- Job: three keys for a thumb, their return springs, and the dust and splash seal (IP54) round a circuit board.
- Datum: the board's front face, z = 0. The board is 1 thick, its edge 0.35 inside the seal line.
- Seal line: R4.2 at (±9.5, 16.5), R4 at (±7.2, -13), joined by R48.2 sides, R34.2 and R100 ends.
- Front shell: a rib presses along that line at z = 1.0. Key openings Ø11 at (-7.3, 14); 12 x 11 at (7.3, 14), long in y; 12 x 7 at (-7.3, -3.7), 65° from x. Guides start at z = 2.0, crowned face peaks at 5.2.
- Rear shell: flat groove floor at z = -3.8. A wall stands 0.9 inside the line.
- Contact discs Ø4 x 0.5 under each key, closing after 0.6 to 0.8 of travel at 2 to 5 N.
- Solder stubs 0.2 high at (±8, 3.75). Vent hole at (-6, 0).
- The board must stay in when the case opens.
- -30 to +60 °C, 500,000 a year.

Silicone stays soft across the whole temperature range, so one compression moulding can be keys, springs and seal.

Each key stands on a 45° web, 0.8 mm high and 0.35 mm thick, which I estimate folds at about 3 N. A 4.5 mm plunger holds the disc 0.7 mm above the board. The keys are 0.5 mm smaller than their openings, and their tops follow the shell's face 0.2 mm below it. The mat is 1 mm thick and wider than the openings, so no key can come out.

Channels 0.45 mm deep join the spaces under the keys and lead to the vent hole. Round hollows of the same depth clear the solder stubs.

The skirt is 1.4 mm thick and tapers over its last 2 mm. Its free tip is at z = -4.4, so the groove floor squeezes it by 0.6 mm. An undercut reaches 0.35 mm under the board's edge and keeps it in place. The mould parts at the top of the mat, which keeps flash off the sealing tip.

The model, in CadQuery:

```python
"""Keypad. Its origin lies in the underside of the mat."""

import cadquery as cq
from math import acos, atan2, cos, radians, sin, tan

HEAD_X, HEAD_Y, HEAD_CORNER_R, HEAD_R = 9.5, 16.5, 8, 38
SIDE_R = 52
HEAD_CORNERS = [(HEAD_X, HEAD_Y, HEAD_CORNER_R, HEAD_R), (-HEAD_X, HEAD_Y, HEAD_CORNER_R, SIDE_R)]
THICK = 12
SPAN, CROWN_DROP, CROWN_R = 42, 2.5, 200  # the face drops across a span wider than the body, and is an arc along it
KEY_X, KEY_Y, KEY_D, KEY_EDGE_R = 7.3, 14, 10.5, 1.2
KEYS = {"lock": ((-KEY_X, KEY_Y), 90, (KEY_D, KEY_D), KEY_EDGE_R),
        "unlock": ((KEY_X, KEY_Y), 90, (11.5, KEY_D), KEY_EDGE_R),
        "panic": ((-7.3, -3.7), 65, (11.5, 6.5), 0.5)}
KEY_SINK = 0.2
PLAY = 0.1
BAY_INSET, BAY_TAIL_X, BAY_TAIL_Y, BAY_CORNER_R, BAY_TAIL_R = 3.8, 7.2, -13, 4, 100
BAY_CORNERS = [(BAY_TAIL_X, BAY_TAIL_Y, BAY_CORNER_R, SIDE_R - BAY_INSET),
               *[(x, y, corner - BAY_INSET, side - BAY_INSET) for x, y, corner, side in HEAD_CORNERS],
               (-BAY_TAIL_X, BAY_TAIL_Y, BAY_CORNER_R, BAY_TAIL_R)]
GROOVE_Z = 3
BOARD_Z, BOARD_T, BOARD_IN, MAT_T = 5.8, 1, 0.35, 1
SKIRT_T, SEAL_H, SEAL_FLANK, SEAL_SQUEEZE = 1.4, 2, 16, 0.6
WEB_H = 0.8
WEB_W = 0.5
TRAVEL = 0.7
MAT_Z = BOARD_Z + BOARD_T
PILL_T = 0.5
PLUNGER_D = 4.5
VENT_W = 1.5
VENT_H = 0.45
SOLDER_ROOM_D = 3
CELL_D = 20
CELL_Y = 10
STRIP_T = 0.3
LEG_ANGLE = 52
CLIP_R = (CELL_D + STRIP_T) / 2
LEGS = [(side * CLIP_R * sin(radians(LEG_ANGLE)), CELL_Y - CLIP_R * cos(radians(LEG_ANGLE))) for side in (-1, 1)]


def outline(corners, z, growth=0):
    """Round corners, joined by tangent arcs; grown all round."""
    sides = []
    for (*start, start_r, side_r), (*end, end_r, _) in zip(corners, corners[1:] + corners[:1]):
        start, end = cq.Vector(*start), cq.Vector(*end)
        chord, near, far = end - start, side_r - start_r, side_r - end_r
        turn = acos((chord.Length ** 2 + near ** 2 - far ** 2) / (2 * chord.Length * near))
        angle = atan2(chord.y, chord.x) + turn
        hub = start + cq.Vector(cos(angle), sin(angle)) * near
        first, last = (start - hub).normalized(), (end - hub).normalized()
        sides.append([hub + way * (side_r + growth) for way in (first, (first + last).normalized(), last)])

    wire = cq.Workplane(origin=(0, 0, z)).moveTo(sides[0][0].x, sides[0][0].y)
    for side, after, (x, y, corner_r, _) in zip(sides, sides[1:] + sides[:1], corners[1:] + corners[:1]):
        centre = cq.Vector(x, y)
        way = ((side[2] - centre) + (after[0] - centre)).normalized()
        wire = (wire.threePointArc(side[1], side[2])
                .threePointArc(centre + way * (corner_r + growth), after[0]))
    return wire.close()


def oblong(centre, direction, size, z, growth=0):
    length, width = (side + 2 * growth for side in size)
    plane = cq.Workplane(origin=(*centre, z))
    if length == width:
        return plane.circle(width / 2)
    return plane.slot2D(length, width, direction)


def drafted(start, end):
    """The solid with straight flanks from one outline to another."""
    return cq.Workplane(obj=cq.Solid.makeLoft([start.val(), end.val()], True))


def crown(height):
    """All that lies under a face which is curved both ways."""
    half, edge_z, axis_z = SPAN / 2, height - CROWN_DROP, height - CROWN_R
    return (
        cq.Workplane("XZ")
        .spline([(-half, edge_z), (0, height), (half, edge_z)])
        .lineTo(half, 0)
        .lineTo(-half, 0)
        .close()
        .revolve(20, (0, axis_z, 0), (1, axis_z, 0))
        .rotate((0, 0, axis_z), (1, 0, axis_z), -10)
    )


key_z, seal_z = MAT_T + WEB_H, GROOVE_Z - SEAL_SQUEEZE + SEAL_H - MAT_Z
seal_tip = SKIRT_T / 2 - SEAL_H * tan(radians(SEAL_FLANK))

# The mat and its skirt end in the seal rib, drawn unsqueezed: the shells press it with about 35 N
keypad = (
    outline(BAY_CORNERS, seal_z, SKIRT_T / 2).extrude(MAT_T - seal_z)
    .union(drafted(outline(BAY_CORNERS, seal_z, SKIRT_T / 2), outline(BAY_CORNERS, seal_z - SEAL_H, seal_tip)))
    .cut(outline(BAY_CORNERS, seal_z, -SKIRT_T / 2).extrude(-seal_z))
    .cut(drafted(outline(BAY_CORNERS, seal_z, -SKIRT_T / 2), outline(BAY_CORNERS, seal_z - SEAL_H, -seal_tip)))
)

# An undercut in the skirt grips the board's edge
keypad = keypad.cut(outline(BAY_CORNERS, 0, -BOARD_IN).extrude(-BOARD_T - PLAY))

# Air channels from key to key, and room for the clip's solder joints
keypad = (
    keypad
    .cut(cq.Workplane(origin=(-KEY_X, KEY_Y, 0)).box(2 * KEY_X, VENT_W, VENT_H, centered=(False, True, False)))
    .cut(cq.Workplane(origin=(-KEY_X, 0, 0)).box(VENT_W, KEY_Y, VENT_H, centered=(True, False, False)))
    .cut(cq.Workplane().pushPoints(LEGS).circle(SOLDER_ROOM_D / 2).extrude(VENT_H))
)

face = crown(THICK - KEY_SINK - MAT_Z)
for centre, direction, size, edge_r in KEYS.values():
    key = (centre, direction, size)
    # The key's top follows the face
    keypad = keypad.union(
        oblong(*key, key_z).extrude(THICK - key_z)
        .intersect(face)
        .faces(">Z").edges().fillet(edge_r)
    )
    # Its spring is a web 0.35 thick at 45 degrees, which folds at about 3 N; a plunger carries the pill
    keypad = (
        keypad
        .union(drafted(oblong(*key, MAT_T, WEB_H), oblong(*key, key_z)))
        .cut(oblong(*key, 0, WEB_H - WEB_W).extrude(MAT_T))
        .cut(drafted(oblong(*key, MAT_T, WEB_H - WEB_W), oblong(*key, key_z, -WEB_W)))
        .union(cq.Workplane(origin=(*centre, key_z)).circle(PLUNGER_D / 2).extrude(TRAVEL + PILL_T - key_z))
    )

result = keypad
```
